Cables run through the middle of a greased reducer in a robot's elbow. Design the pipe that keeps the grease off them.

All lengths run along the axis from the reducer's mounting face, positive towards its output. The pipe stands still in the output carrier, which has a 50 mm bore from 37 to 67 and then a recess 55 across and 3 deep, flush at 70. Round the pipe, from −15 to 36, turns an input sleeve with a 54 mm bore, at up to 1,100 rpm. A lip seal for a 50 mm shaft sits at −38 to −31 in the elbow housing, which swings through 265°.

The cable bundle is 28 mm thick and twists. Leave it at least 40 mm of clear bore after a plastic bush with a 1.5 mm wall has been pushed into the mouth. 1,500 a year.

One plain tube has three jobs along its length: a press fit, a running gap and a seal track. I turn it from C45 steel tube, which can be ground for the seal and holds a press fit in a thin wall.

- **Fixing:** from 42 to 67 it measures 50.07 mm, a 0.07 mm press in the carrier. A 54 mm collar, 3 mm thick, lands in the recess and sets the depth.
- **Running:** from −42 to 42 it measures 49.9 mm, so it slides through the carrier before the press begins and clears the turning sleeve by 2 mm all round.
- **Sealing:** this same diameter is ground where the lip runs. The pipe goes on to −46, 8 mm beyond the seal, so its mouth lies outside the grease.

The bore is 44 mm, which leaves 41 mm inside the bush and a 3 mm wall. Edges have 0.8 mm chamfers. Outside at the seal end that would be too little: it would leave a 48.3 mm edge to push into the lip, where a seal for a 50 mm shaft wants 46.5 mm or less, and a cut lip lets grease out to the cables. So that end has a smooth taper from 49.9 down to 46.5 mm over its last 4 mm, which stops 4 mm short of the seal. Between the taper and the bore's chamfer, the end face is still 0.45 mm wide.

The part in build123d (millimetres):

```python
"""J3 cable pipe."""

import math
from types import SimpleNamespace as Sizes
from build123d import *

DRAFT, STOCK = 1.5, 3
SLOPE = math.tan(math.radians(DRAFT))
PITCH = {3: 0.5, 4: 0.7, 5: 0.8, 6: 1, 8: 1.25, 10: 1.5, 12: 1.75, 16: 2}
CLEARANCE = {3: 3.4, 4: 4.5, 5: 5.5, 6: 6.6, 8: 9, 10: 11, 12: 13.5, 16: 17.5}
DRILL_POINT = 140
PRESS = 0.07
PLUG = Sizes(size=10, pitch=1, length=8)  # DIN 906 grease plug
NOTCH = Sizes(wide=6, deep=4, long=5)  # a blade gauge drops into the two notches across a joint when it stands at zero


def polar(radius, angle, centre=(0, 0)):
    return centre[0] + radius * math.cos(math.radians(angle)), centre[1] + radius * math.sin(math.radians(angle))


def bolt_circle(diameter, count, first=0, centre=(0, 0)):
    return [polar(diameter / 2, first + 360 * k / count, centre) for k in range(count)]


def oblong(a0, a1, b0, b1, radius=0):
    """Corners (a, b, radius) of a rectangle, anticlockwise."""
    return [(a0, b0, radius), (a1, b0, radius), (a1, b1, radius), (a0, b1, radius)]


J3_REDUCER = Sizes(flange=250, flange_high=22, body=212, nose=212, case_long=56, pilot=168, grip=22, bolt=10, bolts=bolt_circle(232, 16, -146.25)[:14], ring=(196, 3),
                   carrier=180, length=65, spigot=80, spigot_high=5, out_bolt=12, out_bolts=bolt_circle(146, 10, 18), hollow=50, sleeve=110)
PIPE_START = -46
BACKLASH = 0.1
NOTCH_ANGLE = {"J2": -30, "J3": 200, "J4": 25, "J5": -90, "J6": 90}


def level(axis, at):
    """The sketch plane square to an axis; its coordinates are the two other axes, in their order."""
    return {"X": Plane.YZ.offset(at), "Y": Plane.XZ.offset(-at), "Z": Plane.XY.offset(at)}[axis]


def facing(way, point, at, turn=0):
    """The place at a point of that plane whose z points along way ("+X", "-Y", ...)."""
    plane = level(way[1], at)
    normal = Vector(*(float(way[0] + "1") * (way[1] == axis) for axis in "XYZ"))
    return Plane(plane.from_local_coords(tuple(point)), plane.x_dir, normal).location * Location((0, 0, 0), (0, 0, turn))


def corner_turns(corners):
    """For each corner of an outline: the ways in and out, the angle between them, and the way that halves it to the left."""
    points = [Vector(*corner[:2]) for corner in corners]
    for k, tip in enumerate(points):
        before, after = (tip - points[k - 1]).normalized(), (points[(k + 1) % len(points)] - tip).normalized()
        yield tip, before, after, math.atan2(before.cross(after).Z, before.dot(after)), Vector(-before.Y - after.Y, before.X + after.X).normalized()


def moved_in(corners, inset):
    """The corners (a, b, radius) of an anticlockwise outline whose sides are moved in."""
    return [(*tuple(tip + inward * (inset / math.cos(bend / 2)))[:2], max(corner[2] - math.copysign(1, bend) * inset, 1) if corner[2:] and corner[2] else 0)
            for corner, (tip, _, _, bend, inward) in zip(corners, corner_turns(corners))]


def corner_arcs(corners):
    """Start, middle, end and signed radius of each round corner."""
    arcs = []
    for (*_, radius), (tip, before, after, bend, inward) in zip(corners, corner_turns(corners)):
        leg, signed = radius * math.tan(abs(bend) / 2), math.copysign(radius, bend)
        arcs.append((tip - before * leg, tip + inward * (signed * (1 / math.cos(bend / 2) - 1)), tip + after * leg, signed))
    return arcs


def outline(corners, plane=Plane.XY, inset=0):
    """A sketch of straight sides and round corners."""
    arcs = corner_arcs(moved_in(corners, inset))
    with BuildSketch(plane) as sketch:
        with BuildLine():
            for k, (start, middle, end, radius) in enumerate(arcs):
                Line(arcs[k - 1][2], start)
                if radius:
                    ThreePointArc(start, middle, end)
        make_face()
    return sketch.sketch


def prism(axis, corners, low, high, inset=0, parting=None, rounds=(0, 0)):
    """An outline extruded along an axis, with draft away from a parting and radii on its low and high edges."""
    way = {"X": Axis.X, "Y": Axis.Y, "Z": Axis.Z}[axis]
    with BuildPart() as block:
        if parting is None:
            extrude(outline(corners, level(axis, low), inset), high - low, dir=way.direction)
        else:
            stations = [low, parting, high] if low < parting < high else [low, high]
            loft([outline(corners, level(axis, at), inset + abs(at - parting) * SLOPE) for at in stations], ruled=True)
        for end, radius in zip((0, -1), rounds):
            if radius:
                fillet(block.faces().sort_by(way)[end].edges(), radius)
    return block.part


def revolved(profile, axis="Z", centre=(0, 0)):
    """A profile of (radius, station, corner radius) turned about an axis."""
    with BuildPart() as body:
        revolve(outline(profile, Plane.XZ), Axis.Z)
    return body.part.moved(facing("+" + axis, centre, 0)) if (axis, centre) != ("Z", (0, 0)) else body.part


def pin(axis, centre, diameter, root, tip, draft=0):
    """A round boss or plug that narrows by draft from its root to its tip."""
    return revolved([(0, root), (diameter / 2 + abs(tip - root) * math.tan(math.radians(draft)), root), (diameter / 2, tip), (0, tip)], axis, centre)


def stepped(outside, inside=(), chamfer=0.5):
    """The half section of a turned piece. Steps are (diameter, from, to), and a cone adds its other diameter; each square proud edge is chamfered."""
    outer, inner = ([corner for d, start, end, *other in steps for corner in ((d / 2, start), ((other or [d])[0] / 2, end))] for steps in (outside, inside))
    corners = outer + (inner[::-1] or [(0, outside[-1][2]), (0, outside[0][1])])
    profile = []
    for k, corner in enumerate(corners):
        before, after = Vector(*corner) - Vector(*corners[k - 1]), Vector(*corners[(k + 1) % len(corners)]) - Vector(*corner)
        if corner[0] and before.cross(after).Z > 1e-6 and abs(before.dot(after)) < 1e-6:
            profile += [tuple(Vector(*corner) + way.normalized() * min(chamfer, way.length))[:2] for way in (-before, after)]
        else:
            profile.append(corner)
    return [point for point, last in zip(profile, profile[-1:] + profile) if math.dist(point, last) > 1e-6]


class Side:
    """A machined side of a piece: its faces, seats, holes and threads, in the order in which they are cut."""

    def __init__(self, name, way, frame=Location()):
        self.name, self.way, self.frame, self.features, self.cutters = name, way, frame, [], []
        self.axis, self.up = way[1], int(way[0] + "1")

    def cut(self, bodies, **feature):
        self.cutters += [body.moved(self.frame) for body in bodies]
        self.features.append(Sizes(**feature))

    def sink(self, profile, points, **feature):
        tool = revolved(profile)
        self.cut([tool.moved(facing("+" + self.axis, point, 0)) for point in points], points=list(points), **feature)

    def face(self, corners, at, stock=STOCK):
        """A flat face within an outline."""
        self.cut([prism(self.axis, corners, *sorted((at, at + self.up * (stock + 1))))], kind="face", corners=corners, floor=at, top=at + self.up * stock)

    def pocket(self, corners, top, floor):
        self.cut([prism(self.axis, corners, *sorted((floor, top + self.up)))], kind="pocket", corners=corners, top=top, floor=floor)

    def notch(self, axis, radius, top, centre=(0, 0)):
        """The zero notch of an axis, in a rim."""
        ends = [polar(r, NOTCH_ANGLE[axis], centre) for r in (radius + NOTCH.wide, radius - NOTCH.deep + NOTCH.wide / 2)]
        with BuildPart() as notch:
            with BuildSketch(level(self.axis, top)):
                SlotArc(Edge.make_line(*ends), NOTCH.wide)
            extrude(amount=NOTCH.long, both=True)
        self.cut([notch.part], kind="track", title=f"zero notch of {axis}", points=ends, d=NOTCH.wide, top=top, floor=top - self.up * NOTCH.long)

    def bore(self, d, top, floor, points=((0, 0),), cored=0, fit=False):
        """A round seat with a flat floor; one that fits has a lead-in."""
        lead = 0.6 * fit
        mouth = [(d / 2 + lead, top), (d / 2, top - self.up * lead)] if fit else []
        self.sink([(0, top + self.up), (d / 2 + lead, top + self.up), *mouth, (d / 2, floor), (0, floor)], points,
                  kind="bore", d=d, top=top, floor=floor, cored=cored, lead=lead)

    def drill(self, points, d, top, floor, ream=False, angle=DRILL_POINT):
        tip = floor - self.up * d / 2 / math.tan(math.radians(angle / 2))
        self.sink([(0, top + self.up), (d / 2, top + self.up), (d / 2, floor), (0, tip)], points, kind="drill", d=d, top=top, floor=floor, tip=tip, ream=ream)

    def tap(self, points, size, top, depth, pitch=0, drilled=0):
        pitch = pitch or PITCH[size]
        core, end, floor = round(size - pitch, 1), top - self.up * depth, top - self.up * (drilled or depth + 2 * pitch)
        tip = floor - self.up * core / 2 / math.tan(math.radians(DRILL_POINT / 2))
        self.sink([(0, top + self.up), (size / 2, top + self.up), (size / 2, end), (core / 2, end), (core / 2, floor), (0, tip)], points,
                  kind="tap", size=size, pitch=pitch, d=core, top=top, end=end, floor=floor, tip=tip)

    def port(self, points, top, drilled):
        """A grease passage with the thread for its plug."""
        self.tap(points, PLUG.size, top, PLUG.length + 4, PLUG.pitch, drilled)

    def tooling(self, points, top, floor, sunk=0):
        """Holes for the fixture's screws, whose heads may lie sunk under a face that is milled."""
        self.drill(points, CLEARANCE[6], top, floor)
        if sunk:
            self.relief(points, top, sunk)

    def relief(self, points, top, depth, d=15):
        self.drill(points, d, top, top - self.up * depth, angle=118)

    def backface(self, inner, outer, at, stock):
        """A ring face that looks away from the spindle."""
        far = at - self.up * stock
        self.sink([(inner / 2, at), (outer / 2, at), (outer / 2, far), (inner / 2, far)], [(0, 0)], kind="backface", inner=inner, outer=outer, top=at, floor=far)


def machined(builder, *sides, **notes):
    """Cuts the sides' features; the piece keeps them, and other sizes, for the machinist."""
    if sides:
        add([cutter for side in sides for cutter in side.cutters], mode=Mode.SUBTRACT)
    part = builder.part
    part.sides, part.notes = sides, Sizes(**notes)
    return part


def pipe_bore(reducer):
    return reducer.hollow - 6


def tooth_half_angle(module, teeth, radius):
    """Half the angle that a 20 degree involute tooth spans at a radius."""
    pitch, pressure = module * teeth / 2, math.radians(20)
    there = math.acos(min(pitch * math.cos(pressure) / radius, 1))
    return (math.pi * module / 2 - BACKLASH / 2) / (2 * pitch) + math.tan(pressure) - pressure - math.tan(there) + there


def toothed(module, teeth, plane):
    """The outline of a spur gear with a tooth on +x; the tips stand 0.3 beyond the blank."""
    pitch = module * teeth / 2
    root, tip = pitch - 1.25 * module, pitch + module + 0.3
    foot = max(root + 0.4 * module, pitch * math.cos(math.radians(20)))
    with BuildSketch(plane) as sketch:
        with BuildLine():
            edges, rim = [], []
            for k in range(teeth):
                for side in (-1, 1):
                    flank = [polar(r, 360 * k / teeth + side * math.degrees(tooth_half_angle(module, teeth, max(r, foot)) + 0.2 * module / root * (r == root)))
                             for r in (root, foot, (foot + tip) / 2, tip)]
                    edges += [Edge.make_line(*flank[:2]), Edge.make_three_point_arc(*flank[1:])]
                    rim += [flank[0], flank[-1]][::-side]
            add(edges + [Edge.make_line(rim[k - 1], rim[k]) for k in range(0, len(rim), 2)])
        make_face()
    return sketch.sketch


def spline_outline(spline, play=0):
    """The section of a splined shaft with a tooth on +x, or with play that of its hub; so short a flank is as good as straight."""
    pitch, lean = spline.module * spline.teeth / 2, math.tan(math.radians(20))
    flank = [(pitch + h, math.degrees((math.pi * spline.module / 4 + play / 2 - h * lean) / pitch)) for h in (play - 1.25 * spline.module, 1.2 * spline.module)]
    return [polar(r, 360 * k / spline.teeth + side * angle) for k in range(spline.teeth) for side in (-1, 1) for r, angle in flank[::-side]]


def spline_gaps(spline, start, end):
    return pin("Z", (0, 0), spline_tips(spline) + 1, start, end) - prism("Z", spline_outline(spline), start, end)


def bevel_flank(gear, height, side):
    """A point of the first gap's flank on the back cone, at a height over the pitch cone."""
    pitch, slant = gear.module * gear.teeth / 2, math.sqrt(2)
    half_tooth = math.degrees(tooth_half_angle(gear.module, gear.teeth * slant, pitch * slant + height)) * slant
    return Vector(*polar(pitch + height / slant, 180 / gear.teeth + side * (180 / gear.teeth - half_tooth)), pitch - height / slant)


def bevel_gap(gear):
    sections = []
    for size in (0.5, 1.1):
        left, right = ([bevel_flank(gear, 1.25 * gear.module * k / 4, side) * size for k in range(-4, 5)] for side in (-1, 1))
        sections.append(Wire([Edge.make_spline(left), Edge.make_line(left[-1], right[-1]), Edge.make_spline(right[::-1]), Edge.make_line(right[0], left[0])]))
    return Solid.make_loft(sections, ruled=True)


def turned(outside, inside=(), teeth=None, keyway=None, bevel=None, splines=(), hub_spline=None, end_taps=(), holes=None, chamfer=0.5):
    """A turned piece along z. teeth: (module, count, from, to); keyway: (width, reach, from, to); each spline: (sizes, from, to); a bevel's apex is the origin."""
    low, high = outside[0][1], outside[-1][2]
    profile = stepped(outside, inside, chamfer)
    with BuildPart() as piece:
        revolve(outline(profile, Plane.XZ), Axis.Z)
        if teeth:
            extrude(toothed(*teeth[:2], level("Z", low - 1)), high - low + 2, mode=Mode.INTERSECT)
        if bevel:
            with PolarLocations(0, bevel.teeth):
                add(bevel_gap(bevel), mode=Mode.SUBTRACT)
        if keyway:
            width, reach, start, end = keyway
            add(prism("Z", oblong(0, reach, -width / 2, width / 2), start, end), mode=Mode.SUBTRACT)
        for spline in splines:
            add(spline_gaps(*spline), mode=Mode.SUBTRACT)
        if hub_spline:
            add(prism("Z", spline_outline(hub_spline[0], hub_spline[0].play), *hub_spline[1:]), mode=Mode.SUBTRACT)
        rear, front = Side("rear thread", "-Z"), Side("front thread", "+Z")
        for at in end_taps:
            (rear if at == low else front).tap([(0, 0)], 5, at, 12)
        sides = [side for side in (rear, front, *(holes() if holes else ())) if side.features]
        return machined(piece, *sides, outside=outside, inside=inside, chamfer=chamfer, teeth=teeth, bevel=bevel, keyway=keyway, splines=splines, hub_spline=hub_spline)


def tips(module, teeth):
    return module * (teeth + 2)


def spline_tips(spline):
    return tips(spline.module, spline.teeth)


def way(place, *local):
    return [round(value, 8) for value in (place * Pos(*(local or (0, 0, 1)))).position - place.position]


reducer = J3_REDUCER

start, end, d = PIPE_START, reducer.length + reducer.spigot_high, reducer.hollow

lead = 4  # a smooth taper, which opens the seal's lip without cutting it

result = turned([(d - 3.5, start, start + lead, d - 0.1), (d - 0.1, start + lead, end - 28), (d + PRESS, end - 28, end - 3), (d + 4, end - 3, end)], [(pipe_bore(reducer), start, end)], chamfer=0.8)
```
